A small service hatch in the robot's polished front is held shut by one M6 lock screw, turned with a triangular key. I need the piece that the screw bites into.

The hatch is 2 mm sheet, folded on the centre line to a shallow vee, each side running back 8 degrees. The screw sits on that fold, 20 mm below the underside of a 4 mm steel shelf, and its thread reaches 8 mm past the hatch's inner face. The piece hangs from the shelf, right behind the hatch, and should support it so that it doesn't rock or rattle. A switch knob starts 20 mm behind the hatch.

Reckon with a 200 N tug on the hatch, and with a lock that's opened often. Two a robot.

One screw on a fold would let the hatch rock, so the strike repeats the hatch's vee. It is 70 mm wide, folded 8 degrees a side, and its front face lies against the hatch's inner face on both sides of the fold. Tightening the screw pulls the two vees together, and they also centre each other.

I use 6 mm S235, which gives the M6 six turns in plain metal and still leaves 14 mm to the switch knob. The thread is tapped after folding, on the fold itself, so that it points straight ahead.

The strike is 34 high and its top edge is welded under the shelf. That leaves 11 mm of metal below the screw. A 200 N tug on a 20 mm lever gives about 10 MPa at the weld, so strength isn't the issue. It is laser-cut, folded once and coated with the frame that it's welded to. A plug keeps the coat out of the thread.

CAD program (build123d, mm):

```python
"""Lock strike, drawn where it sits in the robot: x runs across, the front looks toward -y and z is the height over the floor.

The shelf's underside is at z = 190; the screw's axis is at x = 0, z = 170."""

import math
from functools import cache
from build123d import *

NOSE_LOW = 197.5
NOSE_TIP = -789
NOSE_LEAN = 11
NOSE_VEE = 8
FASCIA_T = 2
FASCIA_INSET = 0.5
LOCK_Z = 170
SHELF_Z = 190
STRIKE = (70, 34)
TAPPED_T = 6
Z = Vector(0, 0, 1)


def cos(a):
    return math.cos(math.radians(a))


def tan(a):
    return math.tan(math.radians(a))


def level(z):
    return Plane.XY.offset(z)


def outline(points, radius=0, plane=Plane.XY):
    """A polygon with rounded corners: one radius, or one for each corner."""
    radii = radius if isinstance(radius, (list, tuple)) else [radius] * len(points)
    with BuildSketch(plane, mode=Mode.PRIVATE) as s:
        with BuildLine():
            Polyline(*points, close=True)
        make_face()
        for p, r in zip(points, radii):
            if r:
                fillet(s.vertices().sort_by_distance((*p, 0))[0], r)
    return s.sketch


def plate(points, thickness, radius=0, plane=Plane.XY, mode=Mode.ADD):
    extrude(outline(points, radius, plane), thickness, dir=plane.z_dir, mode=mode)


def bent(points, thickness, radius, width, plane=Plane.XY):
    """Folded sheet along a line of points, with the metal on its left; radius is the inside one."""
    radii = radius if isinstance(radius, (list, tuple)) else [radius] * (len(points) - 2)
    ways = [(Vector(*b) - Vector(*a)).normalized() for a, b in zip(points, points[1:])]
    pairs = list(zip([ways[0], *ways], [*ways, ways[-1]]))
    left = [Vector(*p) + Z.cross(a + b) * (thickness / (1 + a.dot(b))) for p, (a, b) in zip(points, pairs)]
    turns = [a.cross(b).Z > 0 for a, b in pairs[1:-1]]
    near = [0, *(r + thickness * t for r, t in zip(radii, turns)), 0]
    far = [0, *(r + thickness * (not t) for r, t in zip(radii, turns)), 0]
    plate([*points, *((p.X, p.Y) for p in reversed(left))], width, near + far[::-1], plane)


def disc(d, z0, z1, at=(0, 0), plane=Plane.XY, mode=Mode.ADD):
    with BuildSketch(plane.offset(z0), mode=Mode.PRIVATE) as s:
        with Locations(*(at if isinstance(at, list) else [at])):
            Circle(d / 2)
    extrude(s.sketch, z1 - z0, dir=plane.z_dir, mode=mode)


def holes(plane, points, d, depth):
    disc(d, -depth, 0, list(points), plane, Mode.SUBTRACT)


def brow(x, inset=0, z=NOSE_LOW):
    """The y of the nose's front at x and z."""
    return NOSE_TIP - (z - NOSE_LOW) * tan(NOSE_LEAN) + abs(x) * tan(NOSE_VEE) + inset / cos(NOSE_VEE)


def vee(half, inset):
    return [(x, brow(x, inset)) for x in (-half, 0, half)]


@cache
def make_lock_strike():
    with BuildPart() as p:
        bent(vee(STRIKE[0] / 2, FASCIA_INSET + FASCIA_T), TAPPED_T, TAPPED_T, STRIKE[1], level(SHELF_Z - STRIKE[1]))
        holes(Plane.XZ.offset(-NOSE_TIP), [(0, LOCK_Z)], 6, 15)
    return p.part


result = make_lock_strike()
```
